Design the shelf over a field robot's battery. It carries electronics and holds the battery down. 40 a year, in a sealed, dry bay.

Datum: centre line, level with the front fixing threads; y rearward, mm.

- Supports: two level flanges with M5 threads at x ±90, y 0 and 334.
- Battery: its top is 10 below the supports. Two foam strips, at y 37 and 297, press the shelf up with 280 N each. It may bow 2 at most.
- Control board: M3 at x 0 and ±89, y 28 and 136.
- Modules, M4 threads in the shelf: x 26 and 84, y 177; x 37 and 87, y 222 and 282; x -94 and -6, y 267. All together weigh under 1 kg.
- Room: 260 wide, 400 long.

It must lift out fully loaded, to free the battery.

The foam decides this part, not the electronics. Each strip pushes up with 280 N, 37 mm from the nearest screws, which bends the shelf with 10.4 N m along its whole middle.

A flat 2 mm aluminium sheet, 224 mm wide, would bow by about 14 mm. With both long edges bent up to 14 mm, it would be 19 times stiffer and bow 0.7 mm along its length.

Across the shelf the rims don't help. There the two strips press with 2.8 N per mm of width on a flat sheet between screws 180 mm apart. Even shared over all 358 mm of its length, that adds 5 x 2.8 x 180⁴ / (384 x 70,000 x 239) = 2.3 mm. In 2 mm the shelf would thus bow about 3 mm where 2 is allowed. So the sheet is 3 mm: it bows 0.5 mm along, at about 30 MPa, and 2.3 / 1.5³ = 0.7 mm across, 1.2 mm in all. Even if only half its length shared the load across, that would be 0.5 + 1.4 = 1.9 mm. The material is 5052, laser-cut with two bends. In a dry bay it needs no coating.

The shelf is 358 mm long, 12 mm past the screws at each end. The rims point up, so the underside lies flat on its supports. Four 5.5 mm holes take the M5 screws; with these undone and the cables unplugged, the whole loaded shelf lifts out.

Eight 5.4 mm holes hold press-in M4 nuts for the modules, and six of 4.2 mm hold standoffs for the board. Nothing has to be held from below during assembly.

The part in CadQuery (millimetres):

```python
"""Tray: x is as in the brief, but the front fixing threads lie at y = 78 here; z = 0 is the underside, and the rims point up."""

import math
import cadquery as cq


def sin(degrees):
    return math.sin(math.radians(degrees))


def cos(degrees):
    return math.cos(math.radians(degrees))


def pairs(*points):
    """Each point and its mirror image across x = 0."""
    return [(side * x, *rest) for x, *rest in points for side in (1, -1)]


CLEAR = {3: 3.4, 4: 4.5, 5: 5.5, 6: 6.6, 8: 9}
CLINCH_HOLE = {3: 4.2, 4: 5.4, 5: 6.4, 6: 8.7}
CROSS_Y = (94, 396)
S = 3  # 2 mm sheet would bow too far across, where the rims don't help
TRAY_HALF, TRAY_Y, TRAY_RIM = 112, (CROSS_Y[0] - 28, CROSS_Y[1] + 28), 14
TRAY_SCREWS = pairs((90, CROSS_Y[0] - 16), (90, CROSS_Y[1] + 16))
UNIT_EAR = 6
CONTACTOR = ((38, 36, 34), [(-10, 8), (10, 8), (0, -10)], [(62, 300, 0), (62, 360, 0)])
SAFETY_RELAY = ((76, 96, 24), [(24, -36), (24, 0), (-24, 0), (-12, 36), (12, 36)], [(-50, 345, 0)])
WAKE_CONVERTER = ((46, 32, 18), [(14, 8), (14, -8), (-14, 0)], [(55, 255, 0)])
BOARD_AT = (0, 160)
BOARD_HOLES = [(x, y) for y in (-54, 54) for x in (-89, 0, 89)]


def unit_screws(unit):
    size, _, places = unit
    reach = size[0] / 2 + UNIT_EAR
    return [(x + side * reach * cos(turn), y + side * reach * sin(turn)) for x, y, turn in places for side in (1, -1)]


UNIT_SCREWS = [point for unit in (CONTACTOR, SAFETY_RELAY, WAKE_CONVERTER) for point in unit_screws(unit)]
BOARD_SCREWS = [(BOARD_AT[0] + x, BOARD_AT[1] + y) for x, y in BOARD_HOLES]

front, back = TRAY_Y
inside = (
    cq.Workplane("XY", origin=(0, front, S))
    .box(2 * (TRAY_HALF - S), back - front, TRAY_RIM - S, centered=(True, False, False))
    .edges("|Y and <Z")
    .fillet(S)
)
tray = (
    cq.Workplane("XY", origin=(0, front, 0))
    .box(2 * TRAY_HALF, back - front, TRAY_RIM, centered=(True, False, False))
    .edges("|Y and <Z")
    .fillet(2 * S)
    .cut(inside)
)
tray = (
    tray.copyWorkplane(cq.Workplane("XY", origin=(0, 0, S)))
    .pushPoints(TRAY_SCREWS)
    .hole(CLEAR[5])
    .pushPoints(UNIT_SCREWS)
    .hole(CLINCH_HOLE[4])
    .pushPoints(BOARD_SCREWS)
    .hole(CLINCH_HOLE[3])
)

result = tray
```
